A robot's plastic skirt is held near its foot at four points, and each needs a support from the steel deck: 1,200 a year.

Use as datum the point on the deck's top straight below the screw's place on the skirt's inner face. The screw sits 99 mm above it. There the wall is 3 mm thick, slightly curved in plan, and leans inward by 15.5° as it rises; below the screw it flares outward. An M4 screw comes from outside, and nobody can reach behind it once the skirt is closed.

The deck offers two M3 threads, 19 and 30 mm inboard of the datum. Visitors lean on the skirt: count on 20 N pushing inward at the screw, half of a 40 N push that two supports share.

With no access from behind, the thread must be captive, so the upper tab has a 5.4 mm hole for a pressed-in M4 clinch nut. The rest is a strip of S235, 16 mm wide and 3 mm thick, laser-cut, bent twice and zinc-plated.

The foot runs 37 mm inboard and has two 3.6 mm holes. The first bend turns the strip upright. The second, about 83 mm up, leans it by 15.5° to follow the wall. Because the wall flares below the screw, the upright can stand about 4 mm outboard of the datum without touching it. The tab's middle is set back 0.25 mm, so that its two edges bear on the curved skirt and it cannot rock.

The weakest section is the foot at its first screw hole: 20 x 97.5 / 18.6 = 105 MPa, under half the steel's yield.

The model, in FreeCAD:

```python
"""Lower skirt bracket."""

import math
import FreeCAD as App
import Part
from FreeCAD import Vector

CLINCH_HOLE = {4: 5.4, 6: 8.7}
DECK_T = 3
DECK_Z = 160
DECK_TOP = DECK_Z + DECK_T
SHELF_Z = 546
SHELF_T = 3
SHELF_TOP = SHELF_Z + SHELF_T
SKIRT_SCREWS = {"Lower": (262, 45, DECK_TOP, 15.5), "Upper": (610, 24, SHELF_TOP, 7.5)}  # height, distance from the seam, what the bracket stands on, lean of its tab
BRACKET_W, BRACKET_T, BRACKET_TAB, BRACKET_FOOT, BRACKET_SCREWS = 16, 3, (16, 8), 37, [(-19, 0), (-30, 0)]


def rounded(corners):
    """A polygon with a radius of its own at each corner (x, y, radius)."""
    ring, arcs = [(Vector(x, y, 0), r) for x, y, r in corners], []
    for (before, _), (corner, r), (after, _) in zip(ring[-1:] + ring, ring, ring[1:] + ring):
        if not r:
            arcs.append((corner,))
            continue
        back, on = (before - corner).normalize(), (after - corner).normalize()
        half = math.acos(back.dot(on)) / 2
        arcs.append((corner + back * (r / math.tan(half)), corner + (back + on).normalize() * (r / math.sin(half) - r), corner + on * (r / math.tan(half))))
    edges = []
    for arc, following in zip(arcs, arcs[1:] + arcs):
        if len(arc) > 1:
            edges.append(Part.Arc(*arc).toShape())
        edges.append(Part.LineSegment(arc[-1], following[0]).toShape())
    return Part.Face(Part.Wire(edges))


def strip(path, thickness, inside=1):
    """The side view of sheet that is bent along this centre line, with an inside radius of so many thicknesses."""
    points = [Vector(x, y, 0) for x, y in path]
    ways = [(b - a).normalize() for a, b in zip(points, points[1:])]
    sides = {1: [], -1: []}
    for point, before, after in zip(points, ways[:1] + ways, ways + ways[-1:]):
        across = Vector(0, 0, 1).cross(before + after) * (1 / (1 + before.dot(after)))
        turn = before.cross(after).z
        for side, corners in sides.items():
            corner = point + across * (side * thickness / 2)
            corners.append((corner.x, corner.y, 0 if abs(turn) < 1e-9 else thickness * (inside if side * turn > 0 else inside + 1)))
    return rounded(sides[-1] + sides[1][::-1])


def spots(points, z=0):
    """A place at each point, at height z."""
    return [App.Placement(Vector(x, y, z), App.Rotation()) for x, y in points]


def drilled(part, places, diameter, depth, above=1):
    """The part with holes, each against its place's z."""
    drill = Part.makeCylinder(diameter / 2, depth + above, Vector(0, 0, -depth))
    return part.cut([drill.transformed(place.toMatrix()) for place in places])


def bracket_tab(level):
    """The middle of the tab's outer face, in the bracket's own frame; its edges touch the curved skirt."""
    z, _, foot, lean = SKIRT_SCREWS[level]
    return App.Placement(Vector(0, 0, z - foot), App.Rotation(Vector(0, 1, 0), 90 - lean)) * App.Placement(Vector(0, 0, -0.25), App.Rotation())


level = "Lower"

knee, tip = (bracket_tab(level).multVec(Vector(x, 0, -BRACKET_T / 2)) for x in (BRACKET_TAB[0], -BRACKET_TAB[1]))
profile = strip([(-BRACKET_FOOT, BRACKET_T / 2), (knee.x, BRACKET_T / 2), (knee.x, knee.z), (tip.x, tip.z)], BRACKET_T)
bracket = profile.extrude(Vector(0, 0, BRACKET_W)).translated(Vector(0, 0, -BRACKET_W / 2))
bracket = bracket.rotated(Vector(0, 0, 0), Vector(1, 0, 0), 90)
bracket = drilled(bracket, spots(BRACKET_SCREWS, BRACKET_T), 3.6, BRACKET_T)
bracket = drilled(bracket, [bracket_tab(level)], CLINCH_HOLE[4], BRACKET_T + 1)

result = bracket
Part.show(result)
```
